Two capacitor cans in a 280 V DC supply work in parallel, and a link has to join their like poles, one link for plus and one for minus, which makes 600 a year. Each link lies on two level terminals 66 mm apart, with M5 threads in 10 mm round pads, and carries up to 16 A together with the ring lugs of the supply's wires. The opposite pole's link runs parallel to it, 22.2 mm away from centre to centre, in clean, dry, fan-driven air.

A flat bar is the simplest link between two level terminals, and the lugs can go under the same screws. I laser-cut it from 2 mm copper, tumble off the burrs and tin it so that the contact faces don't oxidise.

The bar is 14 mm wide, which covers the 10 mm pads and leaves 22.2 − 14 = 8.2 mm of air to the other pole. At a screw hole, its weakest place, it still has (14 − 5.5) × 2 = 17 mm² of copper, so 16 A gives 0.94 A/mm². Between the holes its resistance is about 0.04 mΩ, and 16² × 0.00004 = 0.01 W doesn't warm it.

The 5.5 mm holes give each M5 screw 0.25 mm of play all round, for cans that stand slightly off their pitch. The bar runs 8 mm past each hole centre, to 82 mm in all, and its corners are rounded to 4 mm.

The model, in build123d:

```python
"""Bus bar."""

from build123d import *

SHEET_T = 2
CLEAR = {3: 3.4, 4: 4.5, 5: 5.5, 6: 6.6}
CAN_PITCH = 66


def grid(dx, dy, nx=2, ny=2, at=(0, 0)):
    return [(at[0] + (i - (nx - 1) / 2) * dx, at[1] + (j - (ny - 1) / 2) * dy) for j in range(ny) for i in range(nx)]


def plate(size, t, radius, *holes):
    """A flat piece with round corners; each set of holes is a diameter and its places."""
    with BuildPart() as flat:
        with BuildSketch():
            RectangleRounded(*size, radius)
            for d, places in holes:
                with Locations(places):
                    Circle(d / 2, mode=Mode.SUBTRACT)
        extrude(amount=t)
    return flat.part


result = plate((14, CAN_PITCH + 16), SHEET_T, 4, (CLEAR[5], grid(0, CAN_PITCH, 1, 2)))
```
